This is the upright axle on which a small robot arm's turret turns. Depths run down from the turret floor's underside, which rests on it. The floor has four 3.4 mm holes at 45°, 135°, 225° and 315° and two 3.1 mm dowel holes at 90° and 180°, all on an 11.5 mm radius. Two bearings, 30 x 42 x 7 mm with inner rings 33.2 mm across, sit in the base at depths of 5 to 12 and 19 to 26 mm. A cap with a central M3 screw closes the lower one. The turret turns from -120° to +60° and must stop there against a wall in the base. The wall runs from 250° round to 50°, between radii 21.6 and 24.5 mm, at depths of 1 to 5 mm. The arm tilts the spindle with 2 N m, and the drive can push 1.1 N m into a stop. Ten a year.

The tilt decides the fit: 2 N m over bearings 14 mm apart is about 143 N on each, so the seat must be round. I print the spindle in PETG, flange down, and mill the seat to 30.03 mm, a fit that a hand press closes.

A collar 33.2 mm across and 1 mm high rests on the upper bearing's inner ring only. The lower end runs 0.2 mm past the lower ring, so the cap seats on the spindle and doesn't squeeze the bearings.

The flange is 42 mm across and 4 mm thick. It takes four threaded inserts for the floor's screws and two drilled dowel holes, which fix the turret's angle. A fifth insert in the lower end holds the cap.

The wall covers 160° and the travel is 180°, which leaves 20° for the stop lug, centred at 180°. It reaches out to 24.5 mm. At the stop, 1.1 N m is 48 N on a contact of 2.9 x 3 mm, or 5.5 MPa.

The model, in OpenSCAD:

```openscad
// Turret spindle. Runs in the base's two bearings; the floor is screwed and dowelled to its flange.
//
// z runs up from the base's underside; the floor's underside, where depths start, lies at z = 30.

$fn = 96;
eps = 0.01;

PLAY = 0.2;  // how far the lower end runs past the lower bearing
PUSH = 0.03;
LEAD_IN = 0.4;
INSERT_D = 4;  // heat-set insert M3
INSERT_L = 4;
B6806 = [30, 33.2, 42, 7];
DOWEL_L = 10;
DOWEL_HOLE = 3.1;
PEDESTAL_D = 49;
BASE_BEARINGS_Z = [4, 18];
PEDESTAL_TOP = BASE_BEARINGS_Z[1] + B6806[3];
SPINDLE_END = BASE_BEARINGS_Z[0] - PLAY;
SPINDLE_FLANGE_D = 42;
SPINDLE_R = 11.5;
SPINDLE_SCREWS_AT = [45, 135, 225, 315];
SPINDLE_DOWELS_AT = [90, 180];
BASE_LUG_AT = 180;  // the lug that meets the wall's ends
LUG_HALF = 10;      // its half width in degrees
FLOOR_Z = [30, 36];

top = FLOOR_Z[0];
shoulder = PEDESTAL_TOP + 1;

function polar(r, degrees) = [r * cos(degrees), r * sin(degrees)];

// A piece of a ring between two angles.
module sector(radii, start, end, steps = 20) {
    step = (end - start) / steps;
    polygon(concat(
        [for (i = [0 : steps]) polar(radii[0], start + i * step)],
        [for (i = [steps : -1 : 0]) polar(radii[1], start + i * step)]
    ));
}

module body() {
    r = (B6806[0] + PUSH) / 2;
    rotate_extrude()
        polygon([
            [0, SPINDLE_END],
            [r - 2 * LEAD_IN, SPINDLE_END],
            [r, SPINDLE_END + 2 * LEAD_IN],
            [r, PEDESTAL_TOP],
            [B6806[1] / 2, PEDESTAL_TOP],
            [B6806[1] / 2, shoulder],
            [SPINDLE_FLANGE_D / 2, shoulder],
            [SPINDLE_FLANGE_D / 2, top],
            [0, top]
        ]);
}

module lug() {
    translate([0, 0, shoulder])
        linear_extrude(top - shoulder)
            sector([B6806[1] / 2, PEDESTAL_D / 2], BASE_LUG_AT - LUG_HALF, BASE_LUG_AT + LUG_HALF);
}

// Blind holes from the top, on the spindle's hole circle.
module top_holes(d, depth, angles) {
    for (a = angles)
        translate(concat(polar(SPINDLE_R, a), [top - depth]))
            cylinder(d = d, h = depth + eps);
}

difference() {
    union() {
        body();
        lug();
    }
    top_holes(INSERT_D, INSERT_L + 1, SPINDLE_SCREWS_AT);
    top_holes(DOWEL_HOLE, DOWEL_L / 2, SPINDLE_DOWELS_AT);
    translate([0, 0, SPINDLE_END - eps])
        cylinder(d = INSERT_D, h = 9 + eps);
}
```
